- Closes the front of an electric cylinder, guides its 16 mm rod and carries the customer's mounting. Thrust is 350 N at most, either way.
- Datum: the barrel's end face, forward positive.
- Barrel: 45 mm square, bore 32 mm, M6 threads on a 32.5 mm square. The piston also guides the rod, so the cap must be able to align itself before it is tightened.
- Mounting: ISO 15552 size 32, face at 24 mm, 30 mm d11 spigot. Four M6 cap screws with heads 10 mm across and 20 mm long receive its bolts.
- Rod bush: 18 mm outside, 16 mm long, plus a flange 24 x 1 mm. Wiper: 26 mm case, 8 mm long with its lip.
- With the rod in, its spanner flats start at 45.5 mm and must stay free.
- Bumper: 27 mm across, 4 mm thick, striking face at -5 mm.
- An M3 breather passes the air that the rod displaces.
- Carton dust, IP40. Yearly need: 1,000.

Bush and wiper together need 25 mm of length, more than the 24 mm block can give beside its other features. I therefore carry them forward into a nose that ends at 42 mm, 3.5 mm short of the rod's flats. The nose is 29 mm across, so a mounting slides over it and centres on the 29.88 mm spigot behind. The wall round the wiper seat is 1.5 mm.

The part is milled from 6061 square bar, with lead-ins on both pressed seats.

The pilot is 31.85 mm in a 32 mm bore. That 0.15 mm lets the cap settle on the rod; a close pilot would force the bush sideways against the piston's guidance.

Behind the bush the rod has 0.5 mm of room all round in a 17 mm hole. Air reaches the breather through this gap.

Counterbores of 10.5 x 20.5 mm sink the screw heads and leave 3.5 mm under them. Three sides are relieved by 4 mm between the screw lobes, each round a ramped rib.

CAD program (CadQuery, mm):

```python
"""Front cap."""

import math
import cadquery as cq


def four(x, y):
    return [(x, y), (-x, y), (-x, -y), (x, -y)]


PITCH = {2.5: 0.45, 3: 0.5, 4: 0.7, 5: 0.8, 6: 1, 8: 1, 10: 1.25, 13: 1, 16: 1, 18: 1, 23: 1, 24: 1}
CLEAR = {2.5: 2.9, 3: 3.4, 4: 4.5, 5: 5.5, 6: 6.6}
CAP_PLAY = 0.15  # lets the front cap line up on the rod before it is tightened
EDGE = 0.3
ENTRY_L, ENTRY_SLOPE = 0.8, math.tan(math.radians(30))  # the mouth of a bore that takes a bearing, bush or seal
FRAME, FRAME_R, SPIGOT_D, SPIGOT_PLAY = 45.5, 6.5, 30, 0.12  # d11
CAP_BOLTS = four(16.25, 16.25)
CAP_L = 24
SPIGOT_L, NOSE_D, NOSE_L = 11, 29, 18
RECESS_W, RECESS_DEPTH, ROUNDED_FROM = 19.5, 4, 11
RIB_W, RIB_L, RAMP_L = 6.5, 8, 5
FIELD_W, FIELD_L, FIELD_DEPTH = 30, 17.5, 0.3
BREATHER_THREAD = 3
BREATHER_AT = 2.5
PILOT_L = 3
CAP_SINK_D, CAP_SINK_L = 10.5, 20.5
BUSH_D = 18
BUSH_L = 16
ROD_HOLE_D = 17
WIPER_D = 26
WIPER_SEAT_L = 9
BUSH_SEAT_TO = WIPER_SEAT_L + BUSH_L + 0.5
BUMPER_SEAT_D = 27.2
BUMPER_SUNK = 2
BORE = 32
SMALL_TAP_L = 6


def turned(points):
    """Revolves an outline of (diameter, z) about Z."""
    outline = [(d / 2, z) for d, z in points]
    return cq.Workplane("XZ").polyline(outline).close().revolve(360, (0, 0, 0), (0, 1, 0))


def boss(d, z0, z1):
    return cq.Workplane("XY", origin=(0, 0, z0)).circle(d / 2).extrude(z1 - z0)


def cap_recess():
    """The room between two corner lobes of the front cap, round a ramped rib."""
    floor, r = FRAME / 2 - RECESS_DEPTH, RECESS_DEPTH
    mid = r * math.sqrt(0.5)
    # rounds a lobe's inner edge; its run-out is round
    run_out = (
        cq.Workplane("XY")
        .lineTo(r, 0)
        .lineTo(r, r + 1)
        .threePointArc((mid, r + 1 - mid), (0, 1))
        .close()
        .revolve(180, (0, 0, 0), (-1, 0, 0))
    )
    rounding = (
        cq.Workplane("XY")
        .moveTo(0, -1)
        .threePointArc((mid, mid - r - 1), (r, -r - 1))
        .lineTo(r, r + 1)
        .threePointArc((mid, r + 1 - mid), (0, 1))
        .close()
        .extrude(CAP_L)
        .union(run_out)
    )
    recess = cq.Workplane("XY").box(r, RECESS_W, CAP_L, centered=(False, True, False)).translate((floor, 0, 0))
    for side in (1, -1):
        recess = recess.union(rounding.translate((floor, side * (RECESS_W / 2 - 1), ROUNDED_FROM)))
    rib = (
        cq.Workplane("XZ")
        .polyline([(floor, 0), (floor + r, 0), (floor + r, RIB_L), (floor, RIB_L + RAMP_L)])
        .close()
        .extrude(RIB_W / 2, both=True)
    )
    return recess.cut(rib)


def cap_field():
    return (
        cq.Workplane("ZX", origin=(0, FRAME / 2 - FIELD_DEPTH, 0))
        .rect(2 * FIELD_L, FIELD_W)
        .extrude(FIELD_DEPTH)
        .edges("|Y")
        .fillet(3.2)
    )


end = CAP_L + NOSE_L

# A housing's body, with both rims broken.
p = (
    cq.Workplane("XY")
    .rect(FRAME, FRAME)
    .extrude(CAP_L)
    .edges("|Z")
    .fillet(FRAME_R)
    .faces("|Z")
    .edges()
    .chamfer(EDGE)
)
recess = cap_recess()
for turn in (0, 180, 270):
    p = p.cut(recess.rotate((0, 0, 0), (0, 0, 1), turn))
p = p.cut(cap_field())

p = (
    p.union(boss(BORE - CAP_PLAY, -PILOT_L, 0))
    .union(boss(SPIGOT_D - SPIGOT_PLAY, CAP_L, CAP_L + SPIGOT_L))
    .union(boss(NOSE_D, CAP_L, end))
)

# bumper seat, rod hole, bush seat and wiper seat
lead_in = 2 * ENTRY_L * ENTRY_SLOPE
p = p.cut(
    turned(
        [
            (0, -PILOT_L),
            (BUMPER_SEAT_D, -PILOT_L),
            (BUMPER_SEAT_D, BUMPER_SUNK - PILOT_L),
            (ROD_HOLE_D, BUMPER_SUNK - PILOT_L),
            (ROD_HOLE_D, end - BUSH_SEAT_TO),
            (BUSH_D, end - BUSH_SEAT_TO),
            (BUSH_D, end - WIPER_SEAT_L - ENTRY_L),
            (BUSH_D + lead_in, end - WIPER_SEAT_L),
            (WIPER_D, end - WIPER_SEAT_L),
            (WIPER_D, end - ENTRY_L),
            (WIPER_D + lead_in, end),
            (0, end),
        ]
    )
)

p = (
    p.copyWorkplane(cq.Workplane("XY", origin=(0, 0, CAP_L)))
    .pushPoints(CAP_BOLTS)
    .cboreHole(CLEAR[6], CAP_SINK_D, CAP_SINK_L)
)
p = (
    p.copyWorkplane(cq.Workplane("ZX", origin=(0, FRAME / 2, 0)))
    .pushPoints([(BREATHER_AT, 0)])
    .cboreHole(BREATHER_THREAD - PITCH[BREATHER_THREAD], BREATHER_THREAD, SMALL_TAP_L, FRAME / 2)
)

result = p
```
